A robot's arm motor sits on a sliding plate, and moving the plate tensions a toothed belt. This part backs the adjusting screw that pushes the plate.

- It stands on a flat round pad, 180 mm across, centred on the driven shaft. The pad has two M6 threads, 15 mm deep, 79 mm behind the shaft's axis and 14 mm to either side of the belt's line.
- The motor plate lies on the same pad and is 12 mm thick. Its end is 68 mm behind the axis and slides 4 mm either way.
- The adjusting screw is M6 × 35 with a lock nut. It pushes on the middle of the plate's edge, along the belt's line.
- The belt pulls with 500 N in all.
- The part itself may not overhang the pad.
- 240 are needed a year.

The screw has to meet the plate's edge at half its thickness, 6 mm above the pad. A block cut from 12 mm plate puts the thread in its own middle, with 3 mm of steel above and below. S235 is laser-cut to 14 × 44 mm, and a jig places the holes.

Centred on the two pad threads, the block's front face is 72 mm from the shaft, just where the plate's end stops at full slack. Its rear corners lie 89 mm out, inside the pad's 90.

The M6 thread runs through the full 14 mm, more than twice its diameter. The push of 500 N at 6 mm height tips the block with 3 N m. Over the 7 mm from the screws to the edge that is 430 N, shared by two M6 screws in 6.6 mm holes.

CAD program (build123d, mm):

```python
"""Jack block. The origin lies on the pad, midway between its two threads and 79 mm behind the shaft's axis; X points to the shaft, Z away from the pad."""

from math import dist, radians, tan
from typing import NamedTuple
from build123d import *

JACK = (14, 44, 12)
JACK_BOLTS = [(0, 14), (0, -14)]
PITCH = {3: 0.5, 4: 0.7, 5: 0.8, 6: 1, 8: 1.25, 10: 1.5, 12: 1.75, 16: 2}
CLEAR = {3: 3.4, 4: 4.5, 5: 5.5, 6: 6.6, 8: 9, 10: 11, 12: 13.5, 16: 17.5}
SINK = {4: 8, 5: 10, 6: 11, 8: 14.5, 10: 17.5, 12: 20}
UP = (0, 0, 1)
MINUS_X = (-1, 0, 0)


class Holes(NamedTuple):
    """Like holes: their mouths, the way that these face, diameter and depth."""

    at: list
    out: tuple
    d: float
    depth: float
    kind: str = "drill"  # drill, tap, ream, spot (a spot face), or seat: flat-bottomed, with a lead-in
    blind: bool = False
    sink: float = 0  # depth of a counterbore
    head: float = 0  # its diameter
    fine: float = 0  # a thread's pitch, if it is not coarse
    jig: bool = False  # a jig's drill has a point of 118 degrees, not 140, and its reamer goes right down

    @property
    def pitch(self):
        return self.fine or PITCH[self.d]

    def places(self, lift=0):
        return [Plane(Vector(p) + Vector(self.out) * (lift - self.sink), z_dir=self.out).location for p in self.at]


def on(points, z):
    return [(x, y, z) for x, y in points]


def clearance(at, out, m, depth, sink=0):
    return Holes(at, out, CLEAR[m], depth, sink=sink, head=SINK[m] if sink else 0)


def tapped(at, out, m, depth, blind=True):
    return Holes(at, out, m, depth, "tap", blind)


def tap_drill(m, pitch=0):
    return round(m - (pitch or PITCH[m]) + 0.01, 1)


def chamfered(profile):
    """The corners of a turned profile (radius, z), where a third number breaks the corner by so much."""
    points = []
    for k, p in enumerate(profile):
        ends = (profile[k - 1], profile[(k + 1) % len(profile)]) if len(p) > 2 else ()
        points += [tuple(u + (v - u) * p[2] / dist(p[:2], q[:2]) for u, v in zip(p[:2], q)) for q in ends] or [p]
    return points


def spun(profile):
    return Solid.revolve(Face(Wire.make_polygon([(r, 0, z) for r, z in chamfered(profile)])), 360, Axis.Z)


def drill(*sets):
    """Cuts sets of holes; a blind one runs on past its thread or reamed length, and ends in the drill's point."""
    for h in sets:
        r, mouth = h.d / 2, [(h.head / 2, 0), (h.head / 2, -h.sink), (h.d / 2, -h.sink)] if h.sink else [(h.d / 2, 0)]
        if h.kind == "seat":
            mouth = [(r + 0.8, 0), (r, -0.8)]
        floor = [(0, -h.depth)]
        if h.blind:
            core, end = (tap_drill(h.d, h.pitch) / 2, h.depth + 3 * h.pitch) if h.kind == "tap" else (r - 0.1 * (not h.jig), h.depth + 1.5)
            floor = [(core, -h.depth), (core, -end), (0, -end - core * tan(radians(31 if h.jig else 20)))]
        cutter = spun([(0, 1), (mouth[0][0], 1), *mouth, (r, -h.depth), *floor])
        add([cutter.moved(place) for place in h.places(h.sink)], mode=Mode.SUBTRACT)


JACK_HOLES = clearance(on(JACK_BOLTS, JACK[2]), UP, 6, JACK[2]), tapped([(-JACK[0] / 2, 0, JACK[2] / 2)], MINUS_X, 6, JACK[0], False)


def lift(z):
    return Pos(0, 0, z)


holes = JACK_HOLES

with BuildPart() as block:
    with BuildSketch():
        RectangleRounded(*JACK[:2], 2)
    extrude(amount=JACK[2])
    drill(*holes)

result = block.part
```
